When hot, our silicone hand is limp, and something must carry it from below, both in its water dish and while it is lifted out. That something is also the lower half of the wrist clamp.

Measure from the wrist's edge, fingers positive. The hand's back has a seat on its centre line, 10.4 mm wide and 0.4 mm deep, ending round at y = 97.2. The dish's floor is 6.5 mm below the back. The fingers, which start at about y = 100, must stay free to bend.

Behind the wrist, a 10 mm wide arm lies on top of the part. Three M4 x 6 screws come down at y = -11, -36 and -56 through 3 mm of steel, and there is no room for loose nuts. The first shuts the clamp, whose upper jaw then presses the wrist down on the part with about 30 N, between y = 0 and 15. The hand weighs 70 g and may hold 50 g at y = 160. Hot water should reach its back. We need ten a year.

A flat strip of stainless 304, 10 x 2 mm, fits the seat with 0.2 mm on each side and leaves about 5 mm of water above the floor. It is laser-cut with round ends and runs from y = -62 to 97, so it carries the palm along its whole length and stops before the fingers bend.

The strip bends most at the first screw, 11 mm behind the wrist's edge. There the hand and its load give about 0.69 x 86 + 0.49 x 171 = 143 N mm, and the clamp's 30 N, taken at the middle of the upper jaw's grip, gives 30 x 18.5 = 555 N mm. Across the M4 thread the section is 6 x 2²/6 = 4 mm³, which gives about 175 MPa. Soft 304 yields at about 210 MPa, so the strip holds, with little to spare.

The strip is its own nut: three M4 threads are drilled and tapped in a jig. Two millimetres holds barely three turns, enough for a light clamp but not for a heavy hand on the driver.

Under the palm, a row of 4.5 mm holes and slots lets water at the skin. A few more stand between the threads.

The model, in CadQuery:

```python
"""Lower jaw. Lies in the seat along the hand's back, and is the nut of all three screws."""

import cadquery as cq

STRIP_W, HOLE = 10, 4.5
STRIP_T = 2
SCREWS_AT = (-11, -36, -56)  # the first shuts the jaws; the other two hold the strips together
LOWER_JAW_TAIL = -57
LOWER_JAW_TIP = 92  # it runs on to the middle finger's root, and carries the hot hand, whose tips then droop 12 in air and 2.5 in water at most
SHARED_CUTS = [(-28, -28), (SCREWS_AT[1], -39.5)]  # (from, to): centres of a slot's ends; a hole if they are the same
PALM_CUTS = [(LOWER_JAW_TIP, LOWER_JAW_TIP), (82, 72), (62, 62), (52, 42), (32, 32), (22, 22)]  # they let the water at the hand's back
LOWER_JAW_CUTS = [*PALM_CUTS, (0, -4.5), (-17.5, -17.5), SHARED_CUTS[0], (-42.5, -49.5)]  # all clear of its three M4 threads
THREAD = 4


def strip_plan(front, back, cuts):
    """A strip along y between the centres of its round ends, with its holes and slots."""
    plan = cq.Sketch().push([(0, (front + back) / 2)]).slot(front - back, STRIP_W, angle=90).reset()
    for start, end in cuts:
        plan = plan.push([(0, (start + end) / 2)])
        if start == end:
            plan = plan.circle(HOLE / 2, mode="s")
        else:
            plan = plan.slot(start - end, HOLE, angle=90, mode="s")
        plan = plan.reset()
    return plan


plan = strip_plan(LOWER_JAW_TIP, LOWER_JAW_TAIL, LOWER_JAW_CUTS)
jaw = (
    cq.Workplane("XY")
    .placeSketch(plan)
    .extrude(STRIP_T)
    .faces(">Z")
    .workplane(origin=(0, 0, 0))
    .pushPoints([(0, y) for y in SCREWS_AT])
    .hole(THREAD)
)

result = jaw
```
